Two of the four wheels under a carriage must be adjustable by 1 mm either way, to take the play out of the guide; this part carries one of them. Downward from the carriage plate's underside, the wheel's middle is at 31.5 mm; its inner ring has a 12 mm bore and is 15.9 mm wide, held from below by a disc and an M6 screw. Upward, a 12 mm H7 hole runs through 11.5 mm of plate into a 28 mm well, 7.5 mm deep, that must swallow a 2 mm washer and a 5 mm M10 x 1 nut. At worst the rod pushes the wheel with 1,540 N sideways and 530 N along its axis, 21.75 mm off centre. It must be possible to set it from below and lock it from above. 800 a year.

The load tilts the stud with 1,540 x 31.5 + 530 x 21.75 = 60 N m, so a plain shank in the hole isn't enough. A 26 mm collar bears on the plate, and the nut draws it up. The worst setting is the wheel a full 1 mm toward the rod: the nut then pulls nearer the edge that the load presses, and the seat opens at the preload x 2.8 mm. With the nut at 30 N m, about 17 kN, that is only 48 N m, so the nut must be tightened to 40 N m: about 22.7 kN, and the seat opens near 64 N m. That preload puts about 550 MPa in the thread, where the 5 mm hole under the top socket leaves 41 mm², which calls for 42CrMo4, quenched and tempered to a yield point of at least 750 MPa. The thin nut must be of class 05, with a proof load of 32 kN: the usual class 04 has 24.5 kN, too little above the preload for the scatter of a torque wrench and friction.

The part is turned, with the upper spigot and thread 1 mm off the wheel's axis. Below the collar the body is 16 mm thick, with a 1 mm fillet, and ends in a shoulder that sets the wheel's height. The wheel seat is 15.5 mm long, 0.4 mm shorter than the ring, so the disc clamps the ring and not the stud.

Two flats, 14 mm apart and 5 to 15 mm below the plate, take a spanner that sets the stud and holds it while the nut is locked. The top also has a 5 mm hexagon socket and stays 0.2 mm below the plate's face.

The model, in OpenSCAD:

```openscad
// Eccentric stud.

$fn = 96;
eps = 0.01;

PITCH = [[3, 0.5], [4, 0.7], [5, 0.8], [6, 1.0]];
DRILL_PAST = 2.5;  // core hole beyond a blind thread
LEAD_IN = 0.5;
SLIP = 0.02;  // taken off a shaft that slips into an H7 hole
BEAM_Z = 30.5;
PLATE_Z = 62;
WHEEL_W = 15.9;
WHEEL_BORE = 12;
STUD_D = 16;
STUD_THREAD = 10;
STUD_TOP = 18.8;
STUD_SPIGOT = 10.5;
STUD_RELIEF_D = 8.5;
STUD_RELIEF_W = 2;
STUD_SEAT = 15.5;
STUD_TAP = 13;
STUD_HEX = 5;
STUD_HEX_DEPTH = 4;
STUD_PILOT_DEPTH = 5.5;
STUD_COLLAR_D = 26;  // with the nut at 40 N m, stays shut on the plate to 64 N m of tilt at the worst setting
STUD_COLLAR_T = 3;
STUD_ROOT = 1;
STUD_THROW = 1;
STUD_FLATS = 14;
STUD_FLATS_SPAN = [5, 15];  // span below the plate
STUD_BODY = PLATE_Z - BEAM_Z - WHEEL_W / 2;
STUD_FIT_D = WHEEL_BORE - SLIP;

fit = STUD_FIT_D / 2;
thread = STUD_THREAD / 2;
relief = STUD_RELIEF_D / 2;
end = -STUD_BODY - STUD_SEAT;

// A blind thread with its core hole, upwards from z = 0.
module tapped_hole(d, depth) {
    translate([0, 0, -eps]) {
        cylinder(d = d, h = depth + eps);
        cylinder(d = d - lookup(d, PITCH), h = depth + DRILL_PAST + eps);
    }
}

module spigot() {
    difference() {
        rotate_extrude()
            polygon([
                [0, -eps], [fit, -eps], [fit, STUD_SPIGOT - LEAD_IN], [fit - LEAD_IN, STUD_SPIGOT],
                [relief, STUD_SPIGOT], [relief, STUD_SPIGOT + STUD_RELIEF_W],
                [thread, STUD_SPIGOT + STUD_RELIEF_W], [thread, STUD_TOP - thread + relief],
                [relief, STUD_TOP], [0, STUD_TOP]
            ]);
        translate([0, 0, STUD_TOP - STUD_HEX_DEPTH])
            cylinder(r = (STUD_HEX / 2 + SLIP) / cos(30), h = STUD_HEX_DEPTH + eps, $fn = 6);
        translate([0, 0, STUD_TOP - STUD_PILOT_DEPTH])
            cylinder(d = STUD_HEX, h = STUD_PILOT_DEPTH + eps);
    }
}

module body() {
    rotate_extrude()
        polygon(concat(
            [[0, end], [fit - LEAD_IN, end], [fit, end + LEAD_IN], [fit, -STUD_BODY], [STUD_D / 2, -STUD_BODY]],
            // root fillet under the collar
            [for (i = [0 : 24])
                let (a = 180 - i * 90 / 24)
                [STUD_D / 2 + STUD_ROOT + STUD_ROOT * cos(a), -STUD_COLLAR_T - STUD_ROOT + STUD_ROOT * sin(a)]],
            [[STUD_COLLAR_D / 2, -STUD_COLLAR_T], [STUD_COLLAR_D / 2, 0], [0, 0]]
        ));
}

// Collar, body and wheel seat hang below z = 0; the spigot for the plate stands above it, off by throw along Y.
module stud(throw) {
    difference() {
        union() {
            body();
            translate([0, throw, 0]) spigot();
        }
        translate([0, 0, end]) tapped_hole(6, STUD_TAP);
    }
}

difference() {
    stud(STUD_THROW);
    // flats: a spanner sets the stud and holds it while its nut is locked
    for (side = [0, 1])
        mirror([0, side, 0])
            translate([-STUD_D / 2, STUD_FLATS / 2, -STUD_FLATS_SPAN[1]])
                cube([STUD_D, STUD_D, STUD_FLATS_SPAN[1] - STUD_FLATS_SPAN[0]]);
}
```
